At the tail of a tracked stair climber, two upright steel side plates stand with their inner faces 912 mm apart, and this member joins them at the bottom. A floor sheet rests on it 278 mm above the ground, and a 2 mm rear cover is held to its back by three M6 screws, 253 mm above the ground, in the middle and 300 mm to each side.

The back face lies 220 mm behind the sprocket axis, which is 300 mm above the ground; the track round the sprocket has an outside radius of 203 mm. At the foot of a 35° stair the member must clear the floor. Should the tail still ground on a step, it takes half the loaded weight, 14.4 kN, at mid-length. The screws are reached from behind only. Sixty are needed a year.

The member has to be shallow, because it hangs behind the sprocket. I lay an 80 × 50 × 4 mm S355 tube flat, with its top at 278 mm. Its lower back edge is then 220 mm behind and 72 mm below the sprocket axis. At 35° a sharp edge there would reach 220 sin 35° + 72 cos 35° = 185 mm toward the floor; with the tube's 8 mm corner radius it is 182 mm, 21 mm short of the track's 203.

If the tail grounds, 14.4 kN in the middle of 912 mm gives 3.3 kN m, or about 220 MPa even with the ends taken as free to turn. The welds to the side plates lower that.

The tube is sawn square to 912 mm. Three 9 mm holes in the back wall take M6 blind rivet nuts, since nobody can reach inside. They are countersunk, so that the nuts lie flush and the cover sits flat. The tube is coated with the frame after welding.

The model, in CadQuery:

```python
"""Rear tube. Origin in its middle, 180 mm behind the sprocket axis and 253 mm above the ground; X along the tube, -Y to the rear, Z up."""

import cadquery as cq

BEAM = (80, 50, 4)
DRIVE_PLATE_T = 12
HULL_X = 468
KEEL_X = 150
DRIVE_PLATE_X = HULL_X - DRIVE_PLATE_T  # inner face
RIVET_NUT = {"hole": 9, "head": 11}  # countersunk, in the walls of tubes

width, height, wall = BEAM
length = 2 * DRIVE_PLATE_X

bore = (
    cq.Workplane("XY")
    .box(length, width - 2 * wall, height - 2 * wall)
    .edges("|X")
    .fillet(wall)
)
tube = (
    cq.Workplane("XY")
    .box(length, width, height)
    .edges("|X")
    .fillet(2 * wall)
    .cut(bore)
)

# through one wall
result = (
    tube.copyWorkplane(cq.Workplane("XZ", origin=(0, -width / 2, 0)))
    .pushPoints([(x, 0) for x in (-KEEL_X * 2, 0, KEEL_X * 2)])
    .cskHole(RIVET_NUT["hole"], RIVET_NUT["head"], 90, depth=wall + 1)
)
```
